A touch screen's post stands on the plastic deck of an instrument, close to its right-hand wall. Deck and wall belong to two separate castings. This hidden part backs the post's screws and ties the deck to the lower casting. Datum: the post's axis at the deck's underside.
- Four M5 screws on a 30 mm circle, at 45 degrees to the wall, pass up through this part and the 10 mm deck into the post, whose foot is 56 mm across.
- The wall's inner face is 39 mm to the right. The joint between the castings is 6 mm down.
- Two M4 screws enter through the lower casting from outside, 34 mm down, 50 mm in front of and behind the axis. The casting's holes for them are 7 mm, because castings vary in size, and the screws have 12 mm washers under their heads. Nobody can hold a nut inside.
- A hand on the screen can put 92 N x 0.3 m = 28 N m on the post, mainly forwards or backwards, before the instrument tips.
- 500 instruments a year, one in each.

Screw heads directly on plastic would sink in with time, and the deck alone would pass the screen's load to the joint between the castings. An angle of 2 mm 5052 sheet, laser-cut and folded once, deals with both.

Its flat top lies under the deck and spreads the screws' pull. It reaches 35 mm to the left of the axis, 7 mm beyond the post's foot. The four holes are 5.5 mm.

The other leg hangs 46 mm down the wall. It has to pass the joint at 6 mm and reach the screws at 34 mm, with 12 mm of metal left below them. The part is 130 mm long, so each of those screws has 15 mm to the end. They lie 44 mm below the deck's top, so the hand's lever on them is 0.344 m and its moment 92 x 0.344 = 32 N m. Standing 100 mm apart, they resist it with 32 000 / 100 = 320 N each, even if the deck's casting gives no help.

In 7 mm holes the screws hold that load by friction. Tightened to 1.5 N m, each clamps with about 1.5 / (0.2 x 0.004) = 1900 N, and at a friction of 0.2 that holds 380 N. If the plastic creeps and the grip fades, the deck can shift until the screws meet the edges of their holes.

The wall screws need fixed threads, and 2 mm gives M4 fewer than three turns, so clinch nuts are pressed into 5.4 mm holes.

CAD program (OpenSCAD, mm):

```openscad
// Saddle. Backs the post's screws, and ties the deck down to the lower casting's wall.
// Drawn in the instrument's coordinates: the post's axis meets the deck's underside at (416, -110, 504); x points right, y back, z up.

$fn = 96;

WIDTH = 460;
WALL = 5;
DECK_Z = 514;
SHEET = 2;
X1 = WIDTH - WALL;
POST_AT = [416, -110];
POST_SCREWS = 15;
PAD_T = 10;
SADDLE_L = 130;
FLANGE_H = 46;
CORNER_R = 8;
FIXING_Z = 470;
eps = 0.1;

top = DECK_Z - PAD_T;
bend = X1 - 2 * SHEET;
left = POST_AT[0] - 35;
y0 = POST_AT[1] - SADDLE_L / 2;
y1 = POST_AT[1] + SADDLE_L / 2;

module bore(d, low, high) {
    translate([0, 0, low]) cylinder(d = d, h = high - low);
}

module plate() {
    translate([0, 0, top - SHEET])
        linear_extrude(SHEET)
            hull() {
                for (y = [y0 + CORNER_R, y1 - CORNER_R])
                    translate([left + CORNER_R, y]) circle(CORNER_R);
                translate([bend - 1, y0]) square([1, SADDLE_L]);
            }
}

// A right-angled bend, one thickness in radius, running along +y with its flange down.
module flange(length, height, t = SHEET) {
    rotate([-90, 0, 0])
        linear_extrude(length) {
            intersection() {
                translate([0, 2 * t])
                    difference() {
                        circle(2 * t);
                        circle(t);
                    }
                square(2 * t);
            }
            translate([t, 2 * t]) square([t, height - 2 * t]);
        }
}

difference() {
    union() {
        plate();
        translate([bend, y0, top]) flange(SADDLE_L, FLANGE_H);
    }

    // post's screws
    translate([POST_AT[0], POST_AT[1], DECK_Z])
        for (k = [0:3])
            rotate([0, 0, 45 + 90 * k])
                translate([POST_SCREWS, 0, 0])
                    bore(5.5, -PAD_T - SHEET - eps, 0);

    // shank of an M4 clinch nut
    for (s = [-1, 1])
        translate([X1, POST_AT[1] + s * (SADDLE_L / 2 - 15), FIXING_Z])
            rotate([0, 90, 0])
                bore(5.4, -WALL - 1, WALL + 1);
}
```
